- Connects a feedthrough pin to a small coil spring that presses on an electrode, inside a sealed capsule.
- Datum: the floor of the electrode's pocket, on the pin's axis. The pocket is 3.8 mm wide and 1.5 mm deep.
- Pin: 1.0 mm diameter, coming from above and ending 4.0 mm over the floor. Its glass seal starts at 10.4 mm.
- Spring: 0.3 mm wire, 3.2 mm outside, 7.5 mm free. It works at 5.5 mm between the floor and this part, and must stay on this part while the capsule is closed blind.
- The pin stands in a 5 mm hole in an earthed cover whose lower face is at 5.9 mm. Nothing here may touch the cover.
- This part also keeps the electrode's disc from turning, by reaching into the pocket.
- Clean dry gas or vacuum, 45 °C; signal current only.
- Two per capsule, 2,000 a year.

The spring has to hang on by itself while the capsule is closed, so the tip grips it. Under the head a 0.6 mm band of 2.64 mm diameter takes the spring's 2.6 mm bore with 0.04 mm of interference. A taper leads the end coil onto it, and the rest of the shank is 2.4 mm so that the other coils move freely.

The 3.6 mm head is the spring's seat, 5.5 mm above the pocket's floor, and keeps 0.7 mm from the cover's hole all round. The shank runs 5 mm down and ends 0.5 mm over the floor, so it stands 1 mm inside the pocket and keys the disc. Its end is chamfered 0.4 mm.

A 1.05 mm blind hole, 3 mm deep from the head, takes the pin, which is then laser tacked. The part is turned from stainless 304 rod, which welds and needs no plating that could shed particles.

The part in CadQuery (millimetres):

```python
"""Contact tip; z runs up the pin's axis from the underside of the head, 5.5 above the pocket's floor."""

import cadquery as cq

LEAD_IN = 0.4
TIP_D, TIP_GRIP, TIP_GRIP_L, TIP_L, TIP_HEAD, TIP_HEAD_T = 2.4, 2.64, 0.6, 5, 3.6, 1.5  # the spring's closed end grips the contact tip
TIP_BORE = 1.05
TIP_DEEP = 3


def turned(*profile):
    """Body of revolution from its (diameter, z) corners."""
    return (
        cq.Workplane("XZ")
        .polyline([(d / 2, z) for d, z in profile])
        .close()
        .revolve(360, (0, 0), (0, 1))
    )


TIP_OUTSIDE = [(TIP_D - 2 * LEAD_IN, -TIP_L), (TIP_D, LEAD_IN - TIP_L), (TIP_D, -2 * TIP_GRIP_L), (TIP_GRIP, -TIP_GRIP_L), (TIP_GRIP, 0), (TIP_HEAD, 0), (TIP_HEAD, TIP_HEAD_T)]

result = turned((0, -TIP_L), *TIP_OUTSIDE, (TIP_BORE, TIP_HEAD_T), (TIP_BORE, TIP_HEAD_T - TIP_DEEP), (0, TIP_HEAD_T - TIP_DEEP))
```
